- Turned by a servo, this crank swings one finger of a claw and drives an equal crank the opposite way for the other finger.
- Datum: the servo's axis; angles from the direction of the fingertips.
- Horn: flat face, M3 threads on a 14 mm circle. Its centre screw's head, 5.6 mm across, stands on the face.
- Finger pivot: 4 mm shoulder screw, 31 mm from the axis, with as little play as will turn.
- Partner crank: axis 27 mm away, square to the fingertip direction. It runs 0.4 mm nearer the claw's plate than this one.
- Travel: −1° to 64°, away from the partner.
- A guide link's eye, 7.4 mm across, passes with its centre 8.15 mm from the line between this crank's centres.
- Torque: 1.08 N m at stall, half of it passed on.
- 10,000 a year.

Arm and gear are one flat piece, blanked with its teeth from 2.5 mm 5052-H32. Teeth this coarse can be punched: module 1.5, with 18 to the full circle, gives the 27 mm centre distance at 1:1. Half the torque makes 540/13.5 = 40 N at the pitch circle, and about 75 MPa at a tooth's root over the 2.1 mm overlap, if the tip of one tooth takes it all.

Eight teeth are enough. They run from 40° to 180° on the partner's side, while the mesh moves from 89° to 154°, so more than one tooth is spare at each end.

The arm is 8.4 mm wide. That leaves 2.2 mm beside the pivot hole, and 0.25 mm to the guide link's eye when the claw is shut. The pivot hole is reamed to 4 mm. Two 3.2 mm holes take the horn screws, and an 8 mm bore clears the head of the centre screw.

The part in FreeCAD (millimetres):

```python
"""Drive crank."""

import FreeCAD as App
import Part
from FreeCAD import Vector
from math import acos, cos, degrees, radians, sin, tan

SCREW_HOLE = 3.2
PATTERN_D = 14  # the servo horn pattern: four M3 on this circle round a centre hole
PATTERN_BORE = 8
CLAW_T = 2.5
PIVOT_D = 4  # reamed for shoulder screws: crank and link lie only 8.5 apart, so each 0.1 of play at a pivot would splay a finger by 0.7 degrees
GEAR_MODULE = 1.5
GEAR_TEETH = 18  # to the full circle
GEAR_PRESSURE = 20
GEAR_BACKLASH = 0.2
SECTOR_TEETH = 8
SECTOR_START = 40  # from the arm to the drive crank's first tooth
GEAR_Y = GEAR_MODULE * GEAR_TEETH / 2
CRANK_L = 31
CRANK_W = 8.4


def flank_points():
    """One flank of a claw tooth, as (radius, degrees off the tooth's middle): root, base circle, pitch circle, tip."""
    involute = lambda a: tan(a) - a
    base = GEAR_Y * cos(radians(GEAR_PRESSURE))
    half = radians(90 / GEAR_TEETH) - GEAR_BACKLASH / 4 / GEAR_Y + involute(radians(GEAR_PRESSURE))
    return [(r, degrees(half - involute(acos(min(base / r, 1))))) for r in (GEAR_Y - 1.25 * GEAR_MODULE, base, GEAR_Y, GEAR_Y + GEAR_MODULE)]


def polar(r, angle):
    return Vector(r * cos(radians(angle)), r * sin(radians(angle)), 0)


def extruded(curves):
    wire = Part.Wire([c.toShape() for c in curves])
    return Part.Face(wire).extrude(Vector(0, 0, CLAW_T))


def crank_outline(first_tooth, way):
    """A disc with an arm along x and a sector of teeth that runs from first_tooth, anticlockwise if way is 1."""
    flank = flank_points()
    centre = Vector(0, 0, 0)
    base_1, pitch_1, tip_1 = [polar(r, -a) for r, a in flank[1:]]
    base_2, pitch_2, tip_2 = [polar(r, a) for r, a in flank[1:]]
    tooth = extruded([
        Part.LineSegment(centre, base_1),
        Part.Arc(base_1, pitch_1, tip_1),
        Part.LineSegment(tip_1, tip_2),
        Part.Arc(tip_2, pitch_2, base_2),
        Part.LineSegment(base_2, centre),
    ])

    w = CRANK_W / 2
    arm = extruded([
        Part.LineSegment(Vector(0, -w, 0), Vector(CRANK_L, -w, 0)),
        Part.Arc(Vector(CRANK_L, -w, 0), Vector(CRANK_L + w, 0, 0), Vector(CRANK_L, w, 0)),
        Part.LineSegment(Vector(CRANK_L, w, 0), Vector(0, w, 0)),
        Part.LineSegment(Vector(0, w, 0), Vector(0, -w, 0)),
    ])

    teeth = [
        tooth.rotated(centre, Vector(0, 0, 1), way * (first_tooth + k * 360 / GEAR_TEETH))
        for k in range(SECTOR_TEETH)
    ]
    disc = Part.makeCylinder(flank[0][0], CLAW_T)
    return disc.multiFuse([arm] + teeth).removeSplitter()


CRANK_PIVOTS = [(0, 0), (CRANK_L, 0)]  # the guide links' too

crank = crank_outline(SECTOR_START, -1)
holes = [Part.makeCylinder(PATTERN_BORE / 2, CLAW_T + 2, Vector(0, 0, -1))]
for x in (-PATTERN_D / 2, PATTERN_D / 2):
    holes.append(Part.makeCylinder(SCREW_HOLE / 2, CLAW_T + 2, Vector(x, 0, -1)))
holes.append(Part.makeCylinder(PIVOT_D / 2, CLAW_T + 2, Vector(*CRANK_PIVOTS[1], -1)))
crank = crank.cut(holes)

result = crank
Part.show(result)
```
